An intermediate gear in a robot's wrist runs between two others. This is the fixed pin that it turns on.

Measure from the floor of the gear room. The floor has a reamed hole Ø12, 12 mm deep. The cover's inner face lies 24 mm above, with a reamed hole Ø12, 7 mm deep, in line. The gear's bearing, 17 × 40 × 17.5 mm, must start 2 mm above the floor; only its inner ring, up to Ø24 at the end face, may be touched. A loose ring will fill the space between bearing and cover.

The two meshes together push the gear sideways with 3.1 kN at most, in either direction. The cover goes on last and comes off for service, while the pin stays in place. Grease all round. Yearly need: 1,500.

The pin doesn't turn and nothing runs on its surface, so plain C45, turned from bar, will do without hardening.

I hold it at both ends. Standing in the floor alone, it sees 3,100 × 10.75 / 170 mm³ = 196 MPa at its Ø12 root. C45 bears that at peak torque, but the pin could lean in its short seat, which spoils both meshes. The cover catches the outer end once the play there, about 0.02 mm a side, is used up.

The fits differ on purpose. The inner end is 0.02 mm over its hole and stays pressed in. The outer end is 0.04 mm under, so the cover slips on and off.

A Ø23 collar, 2 mm thick, rests on the floor and sets the bearing's height, touching its inner ring only. The Ø17 seat stops 0.5 mm short of the bearing's end, so the loose ring meets the bearing and not the pin. Both ends stay clear of their holes' bottoms.

The part in CadQuery (millimetres):

```python
"""Idler pin. z runs along it toward the cover; the floor of the gear room lies at z = 76."""

import cadquery as cq

FIT = 0.04  # off a pilot or a sliding seat
TIGHT = 0.02  # on a pressed seat
CHAMFER = 0.5

# double row angular contact ball bearing 3203
IDLER_BEARING_D = 17
IDLER_BEARING_W = 17.5
JOURNAL = IDLER_BEARING_D + TIGHT / 2  # k5

FORK_Y = (58, 100)
FORK_FLOOR_Y = 76
COLLAR_D = 23
IDLER_Y = (FORK_FLOOR_Y + 2, FORK_FLOOR_Y + 2 + IDLER_BEARING_W)
IDLER_SEAT_D = 12

# pressed seat
pin = (
    cq.Workplane("XY", origin=(0, 0, FORK_FLOOR_Y - 10))
    .circle((IDLER_SEAT_D + TIGHT) / 2)
    .extrude(10)
    .faces("<Z")
    .edges()
    .chamfer(CHAMFER)
)

# collar
pin = (
    pin.faces(">Z")
    .workplane()
    .circle(COLLAR_D / 2)
    .extrude(IDLER_Y[0] - FORK_FLOOR_Y)
    .edges(cq.selectors.RadiusNthSelector(-1))
    .chamfer(CHAMFER)
)

# bearing journal
pin = (
    pin.faces(">Z")
    .workplane()
    .circle(JOURNAL / 2)
    .extrude(IDLER_Y[1] - 0.5 - IDLER_Y[0])
    .faces(">Z")
    .edges()
    .chamfer(CHAMFER)
)

# sliding seat in the cover
result = (
    pin.faces(">Z")
    .workplane()
    .circle((IDLER_SEAT_D - FIT) / 2)
    .extrude(FORK_Y[1] + 6 - (IDLER_Y[1] - 0.5))
    .faces(">Z")
    .edges()
    .chamfer(CHAMFER)
)
```
